A pool robot on three wheels tips slightly when its water jet swings sideways. On each side a small roller should catch it. Please design that roller: 100,000 a year, two per robot.

It turns on a stainless pin, 3 mm in diameter, 14.5 mm above the floor. With the robot level it must clear the floor by 1 to 2 mm. Its housing has a radius of 14.5 mm about the pin, and is 8 mm wide at the top and 8.5 mm at the pin.

In water it takes less than 5 N, for a second or so at each turn. A person leaning on the robot ashore can load it with 85 N. Expect sand, chlorine and a vinyl liner that must not be marked.

With the pin 14.5 mm up, a diameter of 26 mm leaves 1.5 mm to the floor, the middle of the allowed range. It also leaves 1.5 mm to the housing.

The roller touches the floor only briefly, so a plain moulded bearing is enough. PP runs on stainless steel without grease and doesn't swell in water. The bore is 3.25 mm, loose enough to pass fine sand. The hub is 7.6 mm long, but for draft the bore widens from its middle toward both ends, by 0.1 mm a side, so the pin bears on the middle only. Once it has sunk in by 0.014 mm, it bears over a length of 1 mm, and 85 N gives 85 / (3 × 1) = 28 MPa. That is close to the yield strength of PP, about 30 MPa, so the middle may flatten by a few hundredths of a millimetre. In so loose a bore that is harmless at rest.

The tread is 7 mm wide and crowned, because the robot is leaning when it lands, and a square edge would mark the liner. A 2 mm web joins hub and rim. At this size it needs no ribs. The mould parts on the crown and has no slides.

CAD program (FreeCAD, mm):

```python
"""Roller."""

import FreeCAD as App
import Part
from FreeCAD import Vector

THIN = 1.8
GAP = 0.3
HINGE_D = 3
ROLLER_D = 26
ROLLER_W = 7


def wheel_blank(d, width, bore, rim, proud):
    """A crowned rim, a web and a hub about z."""
    r, half, hub = d / 2, width / 2, bore / 2 + THIN
    bottom = Vector(r - width / 9, 0, -half)
    top = Vector(r - width / 9, 0, half)
    crown = Part.Arc(bottom, Vector(r, 0, 0), top).toShape()
    side = [(r - rim + 0.15, half), (r - rim, 1), (hub + 0.15, 1), (hub, half + proud), (bore / 2 + 0.4, half + proud), (bore / 2 + 0.1, half + proud - 0.3)]
    points = side + [(bore / 2, 0)] + [(x, -z) for x, z in side[::-1]]
    outline = Part.makePolygon([top] + [Vector(x, 0, z) for x, z in points] + [bottom])
    profile = Part.Face(Part.Wire([crown] + outline.Edges))
    return profile.revolve(Vector(0, 0, 0), Vector(0, 0, 1), 360)


roller = wheel_blank(ROLLER_D, ROLLER_W, HINGE_D + 0.25, 2.6, GAP)

result = roller
Part.show(result)
```
